The left main leg holds one of a toy quadcopter's two rear wheels and softens hard landings. Sizes are in mm from the wheel's centre.

- Wheel: 24.6 across, 7 wide, hub 7.2 wide with a 1.4 bore. A push-on cap outboard, 2.6 long with a 1.15 bore, keeps it on.
- Socket: a vertical hole of 1.3, 6 deep. Its mouth is 48.4 up, 11.3 aft and 10.4 inboard. Under the mouth a slot, 1.45 wide and 3.6 deep, runs 5 forward and is open at its end.
- Keep clear of a 105 propeller whose axis is 44 aft and 65 inboard.
- Load: 0.42 N at rest; a drop of 80 brings 34 mJ, and the leg must spring back fully.
- Used outdoors, sometimes wet.
- 100,000 a year.

I bend the whole leg from one 1.2 mm wire, which fits the hub, the cap and the socket alike. Stainless 301 in spring temper returns after a knock and doesn't rust.

From the axle the wire turns up on the inboard side, 2 mm clear of the tyre, and rises 15 mm straight. It then leans aft by 35 degrees into a coil of three turns, 2.6 mm in radius. The coil adds about 50 mm of wire that can bend, and its pitch carries the leg 4.3 mm further inboard, toward the socket.

Above the coil the wire runs straight up, jogs 7 mm aft into the slot, which stops it from turning, and is glued 6 mm deep in the hole.

The socket is √(11.3² + 10.4²) = 15.4 mm off the wheel's centre. Each newton there makes 15.4 / 0.17 = 91 MPa. Bending and twist along the wire let the wheel rise about 0.5 mm a newton, so if the leg alone takes the 34 mJ, the force reaches √(2 × 34 / 0.5) = 11.7 N and the stress about 1,060 MPa, which spring-hard wire bears. A drop test must show the true force.

CAD program (CadQuery, mm):

```python
"""Left strut."""

import math
import cadquery as cq

DECK_BOTTOM = 61.5
WHEEL_D = 24.6
KEEPER_L = 2.6
WIRE_D, WIRE_R, COIL_R, COIL_PITCH, JOG, WIRE_SEAT = 1.2, 2.4, 2.6, 1.4, 7, 6
AXLE_Z, AXLE_OUT, AXLE_IN = WHEEL_D / 2, KEEPER_L + 3.8, 3.7  # the axle's straight length each way from the wheel's middle
MAIN_LEG, MAIN_RAKE, MAIN_REACH, MAIN_TURNS = 15, 35, 6, 3
SOCKET_FLANGE_T = 0.8


def wire_path(start, heading, toward, steps):
    """The centre line of a bent wire, from steps of ("FEED", length), ("TURN", angle) and ("BEND", angle, radius, pitch)."""
    at, heading, toward, edges = cq.Vector(start), cq.Vector(heading), cq.Vector(toward), []
    for word, size, *bend in steps:
        if word == "FEED":
            edges.append(cq.Edge.makeLine(at, at + heading * size))
        elif word == "TURN":
            angle = math.radians(size)
            toward = toward * math.cos(angle) + heading.cross(toward) * math.sin(angle)
            continue
        else:
            radius, pitch = bend
            normal = heading.cross(toward)
            angle = math.radians(size)
            count = round(size / 30) if pitch else 2
            angles = [angle * k / count for k in range(count + 1)]
            spots = [
                at
                + heading * (radius * math.sin(a))
                + toward * (radius * (1 - math.cos(a)))
                + normal * (pitch * a / (2 * math.pi))
                for a in angles
            ]
            leaving = heading * math.cos(angle) + toward * math.sin(angle)
            if pitch:
                edges.append(cq.Edge.makeSpline(spots, tangents=[heading, leaving], parameters=[radius * a for a in angles], scale=False))
            else:
                edges.append(cq.Edge.makeThreePointArc(*spots))
            heading, toward = leaving, toward * math.cos(angle) - heading * math.sin(angle)
        at = edges[-1].endPoint()
    return edges


def strut_steps(kind):
    """The bends of a strut, from the free end of its axle to the end that sits in the socket. kind: -1 left, 1 right."""
    axle = [("FEED", AXLE_OUT + AXLE_IN), ("BEND", 90, WIRE_R, 0)]
    leg = [
        ("FEED", MAIN_LEG),
        ("TURN", -90 * kind),
        ("BEND", MAIN_RAKE, WIRE_R, 0),
        ("FEED", MAIN_REACH),
        ("TURN", 180),
        ("BEND", 360 * MAIN_TURNS + MAIN_RAKE, COIL_R, COIL_PITCH * kind),
    ]
    mouth = DECK_BOTTOM - SOCKET_FLANGE_T
    height = wire_path(*strut_start(kind), axle + leg)[-1].endPoint().z + AXLE_Z
    return axle + leg + [
        ("FEED", mouth - 2 * WIRE_R - height),
        ("TURN", 180),
        ("BEND", 90, WIRE_R, 0),
        ("FEED", JOG - 2 * WIRE_R),
        ("TURN", 180),
        ("BEND", 90, WIRE_R, 0),
        ("FEED", WIRE_SEAT),
    ]


def strut_start(kind):
    """Start, heading and first bend's side, from the middle of the wheel."""
    return (0, kind * AXLE_OUT, 0), (0, -kind, 0), (0, 0, 1)


kind = -1

wire = cq.Workplane()
for edge in wire_path(*strut_start(kind), strut_steps(kind)):
    section = cq.Plane(origin=edge.startPoint(), normal=edge.tangentAt(0))
    wire = wire.union(
        cq.Workplane(section)
        .circle(WIRE_D / 2)
        .sweep(cq.Wire.assembleEdges([edge]), isFrenet=True)
    )

result = wire
```
